Design the bar at each end of the top beam of a climbing plastering machine. It bears on the ceiling, and a roller on the carriage runs along its underside.

Measure from the mast's centre line, positive toward the wall being plastered. The beam is 60 wide (-30 to +30) and 30 deep, and its top also touches the ceiling. The roller's contact travels from +97 back to -145, in a track 8 to 24 mm outside the beam's end. A 26.9 mm sleeve is welded along the outer side from +65 forward, its axis 73.5 mm outside the beam's end. Small plates will close both ends of whatever you draw.

If the carriage runs into its stop, the roller pushes up with 2.6 kN at -145. The ceiling may be hollow just there. Yearly need: 600.

The bar has to be as deep as the beam, so that both touch the ceiling, and its outer side must meet the sleeve 60 mm out. Stock tube of 60 x 30 x 2 in S235 does both and gives the roller a flat track.

I saw it 260 mm long, from -155 to +105. That is 10 mm past the roller's contact behind and 8 in front.

The bad case is a hollow ceiling. The rear end is then a cantilever of 145 - 30 = 115 mm, and 2.6 kN x 115 / 3,390 mm3 gives 88 MPa, well under yield.

With both ends closed, the air inside must escape during welding. A 5 mm vent goes in the middle of the upper face, so the roller's track stays unbroken.

The model, in CadQuery:

```python
"""Ceiling bar. Bears on the ceiling; a trip roller runs along its underside.

Drawn along z from its rear end, which lies 155 behind the mast's centre line, with y up. BAR_X0 and BAR_X1 count from the carriage's rear, 445 behind that line.
"""

import cadquery as cq

MAST_WALL = 2
BEAM_W, BEAM_H = 60, 30
VENT_D = 5
BAR_X0, BAR_X1 = 290, 550


def rounded_bar(w, h, r, length):
    return (
        cq.Workplane("XY")
        .rect(w, h)
        .extrude(length)
        .edges("|Z")
        .fillet(r)
    )


def box_tube(w, h, wall, length):
    bore = rounded_bar(w - 2 * wall, h - 2 * wall, wall, length)
    return rounded_bar(w, h, 2 * wall, length).cut(bore)


def vented_tube(w, h, length):
    """Frame tube with a vent hole for welding in the middle of its +y wall."""
    vent = (
        cq.Workplane("XZ", origin=(0, h / 2, length / 2))
        .circle(VENT_D / 2)
        .extrude(MAST_WALL)
    )
    return box_tube(w, h, MAST_WALL, length).cut(vent)


CEILING_BAR = (BEAM_W, BEAM_H, BAR_X1 - BAR_X0)

result = vented_tube(*CEILING_BAR)
```
